Taking a servo motor's torque from its rotor to the machine, this shaft runs at 3000 rpm with up to 3.67 N m, 245 N sideways at its tip and 98 N along it either way. From the mounting face, plus toward the load, the customer's 14 h6 end runs to +30 with a 5 P9 keyway 25 mm long and an M5 thread 10 mm deep; a 15 mm bore bearing lies from -13 to -2 with a 0.5 mm retaining ring ahead of it, a rotor yoke of 16 H6 bore and 24 mm outside from -62.4 to -21.8 with a 1.5 mm plate at each end, a 12 mm bore bearing from -75.5 to -67.5, and a code wheel of 8 H6 bore is drawn by an M3 screw toward the end at -85.2. All are fitted from the ends, and 50,000 shafts are needed a year.

Every seat is round and on one axis, so the shaft is turned from C45 bar, its keyway milled and its seats ground between centres.

The largest step, a 19 mm collar, stands between the front bearing and the rotor and gives both a shoulder. From there the diameters fall toward each end, so each piece passes the seats before its own. The yoke's seat is 16.02 mm, so that at least 0.009 mm of grip is left at the tolerance limits. The 15.6 mm step next to it is the rear bearing's shoulder.

Run-out grooves 1.3 mm wide let the grinding wheel reach the shoulders. A groove of 14.2 mm takes the retaining ring, which passes an inward push to the front bearing. The highest nominal bending stress, at the keyway's inner end, is 245 x 25 / 200 mm3 = 31 MPa, low for C45.

CAD program (CadQuery, mm):

```python
"""Rotor shaft, from its encoder end, where the code wheel sits, at z = 0; the mounting face is at z = 85.2 and the load above it."""

import math
import cadquery as cq

BODY_L = 99
M3 = 3
M3_CORE = 2.5
LEAD_IN = 0.4
FRONT_SEAT_Z = -2
FRONT_BEARING = (15, 35, 11, 21.4)  # 6202: bore, outside, width, inner ring
REAR_BEARING = (12, 28, 8, 17.1)  # 6001
JOURNAL_GRIP = 0.01
BRACKET_Z = 19.5
FLOOR_T = 2
WAVE_GAP = 1.5
WAVE_SHIM = (20, 27.75, 0.5)  # DIN 988 shim under the wave washers that preload the rear bearing: bore, outside, thickness
SHEET_T, SHEETS = 0.35, 116  # the stator's sheets; the yoke is as long as their stack
STACK_L = SHEET_T * SHEETS
STACK_Z = 36.6
SHAFT_D, SHAFT_OUT = 13.995, 30  # 14 h6
KEY_W = 4.973
KEY_DEPTH = 3
KEY_L = 25
TIP_THREAD, TIP_CORE, TIP_THREAD_L, TIP_DRILL = 5, 4.2, 10, 13  # M5
SHAFT_Z, STUB_D, STUB_THREAD_L, STUB_DRILL = 13.8, 7.99, 6, 8
SHAFT_RING = (14.2, 16.5, 0.5)
SHAFT_GROOVE_W = 0.6
YOKE_BORE = 16
YOKE_GRIP = 0.02
YOKE_LEAD_D = 15.6
COLLAR_D, RELIEF_W, RELIEF_DEPTH, EDGE = 19, 1.3, 0.2, 0.3
PLATE_T = 1.5
FRONT_BEARING_Z = BODY_L + FRONT_SEAT_Z - FRONT_BEARING[2]
REAR_BEARING_Z = BRACKET_Z + FLOOR_T + WAVE_SHIM[2] + WAVE_GAP
SHAFT_STEPS = [  # diameter, and the height above the encoder end at which it stops
    (d, z - SHAFT_Z)
    for d, z in (
        (STUB_D, REAR_BEARING_Z - LEAD_IN),
        (REAR_BEARING[0] + JOURNAL_GRIP, REAR_BEARING_Z + REAR_BEARING[2]),
        (YOKE_LEAD_D, STACK_Z - 2),
        (YOKE_BORE + YOKE_GRIP, STACK_Z + STACK_L + PLATE_T),
        (COLLAR_D, FRONT_BEARING_Z),
        (FRONT_BEARING[0] + JOURNAL_GRIP, BODY_L),
        (SHAFT_D, BODY_L + SHAFT_OUT),
    )
]
SHAFT_L = SHAFT_STEPS[-1][1]
SHAFT_GROOVE_Z = BODY_L + FRONT_SEAT_Z - SHAFT_Z


def section(points):
    """The half section of a round piece, from (radius, height) corners."""
    return cq.Workplane("XZ").polyline(points).close()


def tapped_hole(d, core, thread, drill):
    """The room of a blind tapped hole, from z = 0 down, with its 60 degree countersink and the drill's point."""
    sink = 0.2
    return section(
        [
            (0, 0),
            (d / 2 + sink, 0),
            (d / 2, -sink / math.tan(math.radians(30))),
            (d / 2, -thread),
            (core / 2, -thread),
            (core / 2, -drill),
            (0, -drill - 0.18 * core),
        ]
    ).revolve()


def shaft_contour(steps=SHAFT_STEPS, edge=EDGE):
    """(Radius, height) corners of the shaft from the encoder end, with a chamfer on every outer edge."""
    first, last = steps[0][0] / 2, steps[-1][0] / 2
    points = [(first - edge, 0), (first, edge)]
    for (d, z), (after, _) in zip(steps, steps[1:]):
        cut = edge if abs(after - d) > 1.2 else abs(after - d) / 2
        corner = [(min(d, after) / 2, z), (max(d, after) / 2 - cut, z), (max(d, after) / 2, z + (cut if after > d else -cut))]
        points += dict.fromkeys((round(r, 4), h) for r, h in (corner if after > d else corner[::-1]))
    return points + [(last, SHAFT_L - edge), (last - edge, SHAFT_L)]


SHAFT_RELIEFS = [(SHAFT_STEPS[1][0], SHAFT_STEPS[1][1] - RELIEF_W), (SHAFT_STEPS[3][0], SHAFT_STEPS[3][1] - RELIEF_W), (SHAFT_STEPS[5][0], SHAFT_STEPS[4][1])]

shaft = section([(0, 0), *shaft_contour(), (0, SHAFT_L)]).revolve()

grooves = (
    cq.Workplane("XZ")
    .pushPoints([(d / 2, z + RELIEF_W / 2) for d, z in SHAFT_RELIEFS])
    .rect(2 * RELIEF_DEPTH, RELIEF_W)
    .moveTo(SHAFT_RING[0] / 2, SHAFT_GROOVE_Z)
    .rect(1, SHAFT_GROOVE_W, centered=False)
    .revolve()
)
tip_hole = tapped_hole(TIP_THREAD, TIP_CORE, TIP_THREAD_L, TIP_DRILL).translate((0, 0, SHAFT_L))
stub_hole = tapped_hole(M3, M3_CORE, STUB_THREAD_L, STUB_DRILL).rotate((0, 0, 0), (1, 0, 0), 180)
keyway = (
    cq.Workplane("YZ", origin=(SHAFT_D / 2 - KEY_DEPTH, 0, SHAFT_L))
    .slot2D(2 * KEY_L, KEY_W, 90)
    .extrude(KEY_DEPTH + 1)
)

result = shaft.cut(grooves).cut(tip_hole).cut(stub_hole).cut(keyway)
```
